A three-stage spur reduction drives the screw of a small actuator. This is the driven gear of the middle stage.

It meshes with a steel pinion of 12 teeth, module 0.7, pressure angle 20°, profile shift +0.35, at a centre distance of 15.4 mm. The pinion's teeth are 11 mm long, so there is some freedom along the axis. The gear sits on a 7 mm steel hub, 6 mm long, with a flat 3 mm from its centre and a shoulder at one end, and must turn with it.

It passes on 0.14 N m at about 550 rpm, in both directions, in grease. The gear room is 26 mm wide. Sessions last half an hour, several a day. One goes into each machine: 1,200 a year.

The centre distance sets the teeth: 2 x 15.4 / 0.7 = 44 in all, so 32 are left for this gear and the stage gives 2.67:1. The pinion's +0.35 shift keeps its 12 teeth from being undercut. I give the wheel -0.35, which holds the standard centre distance. Its tip diameter becomes 23.3 mm, inside the 26 mm room.

The tooth force is 0.14 N m / 11.2 mm = 13 N. A face of 5 mm carries that easily, and fits on the 6 mm hub.

The blank is turned from C45, hobbed on its bore and phosphated, so that the surface holds grease. The teeth are thinned by 0.05 mm for backlash. The bore is broached to the hub's D shape with 0.02 mm of room all round for retaining compound. The flat carries the torque; the compound only stops the gear from creeping or rattling when the drive reverses.

The model, in CadQuery:

```python
"""Second wheel."""

import math
import cadquery as cq

WHEEL = (0.7, 32, -0.35)
BACKLASH = 0.05
FACE = 5
HUB_D = 7
HUB_FLAT = 3
BOND = 0.02


def turned(x, z, angle):
    """The point (x, z), turned about the origin by an angle in degrees; positive is counterclockwise."""
    a = math.radians(angle)
    return x * math.cos(a) - z * math.sin(a), x * math.sin(a) + z * math.cos(a)


def tip_diameter(gear):
    module, count, shift = gear
    return module * (count + 2 + 2 * shift)


def teeth(gear):
    """An involute gear of 20 degrees, with a tooth on +x."""
    module, count, shift = gear
    pitch, pressure, tip = module * count / 2, math.radians(20), tip_diameter(gear) / 2
    base, root = pitch * math.cos(pressure), tip - 2.25 * module
    involute = lambda a: math.tan(a) - a
    half = lambda r: (module * (math.pi / 2 + 2 * shift * math.tan(pressure)) - BACKLASH) / (2 * pitch) + involute(pressure) - involute(math.acos(min(base / r, 1)))
    at = lambda r, side, k: turned(r, 0, math.degrees(side * half(r)) + 360 * k / count)
    middle = 0.6 * base + 0.4 * tip
    wheel = cq.Workplane("XY").moveTo(*at(root, -1, 0))
    for k in range(count):
        wheel = (
            wheel.lineTo(*at(base, -1, k))
            .threePointArc(at(middle, -1, k), at(tip, -1, k))
            .lineTo(*at(tip, 1, k))
            .threePointArc(at(middle, 1, k), at(base, 1, k))
            .lineTo(*at(root, 1, k))
        )
        if k < count - 1:
            wheel = wheel.lineTo(*at(root, -1, k + 1))
    return wheel.close()


def d_section(d, flat, play=0):
    """A shaft with a flat, which faces +x."""
    r, x = d / 2 + play, flat + play
    y = math.sqrt(r**2 - x**2)
    return cq.Workplane("XY").moveTo(x, y).threePointArc((-r, 0), (x, -y)).close()


gear = WHEEL
width = FACE
bore = d_section(HUB_D, HUB_FLAT, BOND).extrude(width)

result = teeth(gear).extrude(width).cut(bore)
```
